This plate closes the rear of a concrete pump's trough, 800 mm wide and 550 mm high outside with 250 mm bottom corners, and carries a 25 mm outlet cover with ten holes for M16 × 45 screws. Measured from the trough's underside and centre line, the screws are at ±366 mm at heights of 285, 390 and 495, ±320 at 120, and ±130 at 34. For service a swinging pipe must come out rearward, turned 32.6° to either side: its axis is 390 mm up, with a hub of 93 mm radius there and an end of 128 mm radius 214 mm below the axis along the pipe's arm. Concrete at 6.5 MPa behind a 200 mm seal pulls the cover back with 204 kN; 40 plates are needed a year.

The plate has to be a stiff frame round a hole big enough for the pipe. I cut it by laser from 20 mm S355, with the trough's own outline, so that it welds straight onto the trough's end.

Swung aside, the pipe's end reaches 115 + 128 = 243 mm from the centre line and down to 82 mm; its hub reaches up to 483 mm. The window is 520 mm wide, from 75 to 510 mm high, with 100 mm corners. That leaves 17 mm at the side, 7 mm below and 27 mm above, on either side of the swing.

The ten holes are tapped M16. A 45 mm screw through the 25 mm cover leaves 20 mm of thread, the full plate thickness and 1.25 diameters. Shared evenly, the pull would be 204 / 10 = 20.4 kN a screw. But it acts on the pipe's axis, 390 mm up, and the middle of the ten screws is only 265 mm up. The squares of their heights from that middle add up to 286 600 mm², so the top two, 230 mm above it, each take a further 204 × 125 × 230 / 286 600 = 20.5 kN. That makes 41 kN, or 261 MPa on 157 mm²; I count on screws of grade 8.8, which yield at 640 MPa.

CAD program (build123d, mm):

```python
"""Hopper back. x runs rearward from the plate's front face at 6250, y from the centre line, z up; the trough's underside is at z = 620."""

import math
from build123d import *

ARC = "arc"  # marks a point that an arc passes through
ALL = (-9000, 9000)  # the span of a cut that goes right through
CUT = Mode.SUBTRACT
WAY = {"X": Vector(1, 0, 0), "Y": Vector(0, 1, 0), "Z": Vector(0, 0, 1)}


def sin(a):
    return math.sin(math.radians(a))


def tan(a):
    return math.tan(math.radians(a))


def grid(us, vs):
    return [(u, v) for u in us for v in vs]


def both(size, middle=0):
    return middle - size, middle + size


def rect(us, vs, r=0):
    return [(us[0], vs[0], r), (us[1], vs[0], r), (us[1], vs[1], r), (us[0], vs[1], r)]


def mirrored(half):
    """A whole outline from its half on the + side of the first coordinate."""
    return [*half, *((-p[0], *p[1:]) for p in half[::-1])]


def corner(a, b, c, r):
    """Start, middle and end of the arc that rounds corner b."""
    u, v = (a - b).normalized(), (c - b).normalized()
    half = u.get_angle(v) / 2
    return b + u * (r / tan(half)), b + (u + v).normalized() * (r / sin(half) - r), b + v * (r / tan(half))


def outline(points):
    """A sketch through corners (u, v), rounded corners (u, v, r) and arcs (u, v, ARC)."""
    spots, path, edges = [Vector(p[0], p[1]) for p in points], [], []
    for k, p in enumerate(points):
        if len(p) > 2 and p[2] and p[2] != ARC:
            path += zip(corner(spots[k - 1], spots[k], spots[(k + 1) % len(spots)], p[2]), (False, True, False))
        else:
            path.append((spots[k], ARC in p))
    for k, (p, on_arc) in enumerate(path):
        q, next_on_arc = path[(k + 1) % len(path)]
        if on_arc:
            edges.append(Edge.make_three_point_arc(path[k - 1][0], p, q))
        elif not next_on_arc and (q - p).length > 1e-6:
            edges.append(Edge.make_line(p, q))
    return Face(Wire(edges))


def across(axis, at):
    """The sketch plane square to an axis; its coordinates are the other two, in the order x, y, z."""
    return {"X": Plane.YZ.offset(at), "Y": Plane.XZ.offset(-at), "Z": Plane.XY.offset(at)}[axis]


def slab(axis, span, *outlines, mode=Mode.ADD):
    extrude([across(axis, span[0]) * outline(o) for o in outlines], abs(span[1] - span[0]), dir=WAY[axis] * (span[1] - span[0]), mode=mode)


def discs(axis, span, d, places=((0, 0),), mode=Mode.ADD):
    rounds = [across(axis, span[0]) * Pos(u, v) * Face(Wire.make_circle(d / 2)) for u, v in places]
    extrude(rounds, abs(span[1] - span[0]), dir=WAY[axis] * (span[1] - span[0]), mode=mode)


def holes(axis, d, places=((0, 0),), span=ALL):
    discs(axis, span, d, places, CUT)


TROUGH_HALF = 400
TROUGH_Z = (620, 1170)
TROUGH_END = 6250
COVER_X0 = TROUGH_END + 20
OUTLET_BOLTS = [*grid(both(366), (905, 1010, 1115)), *grid(both(320), [740]), *grid(both(130), [654])]

with BuildPart() as piece:
    slab("X", (TROUGH_END, COVER_X0), mirrored([(TROUGH_HALF, TROUGH_Z[0], 250), (TROUGH_HALF, TROUGH_Z[1])]))
    slab("X", ALL, rect(both(260), (695, 1130), 100), mode=CUT)
    holes("X", 16, OUTLET_BOLTS)

result = piece.part
```
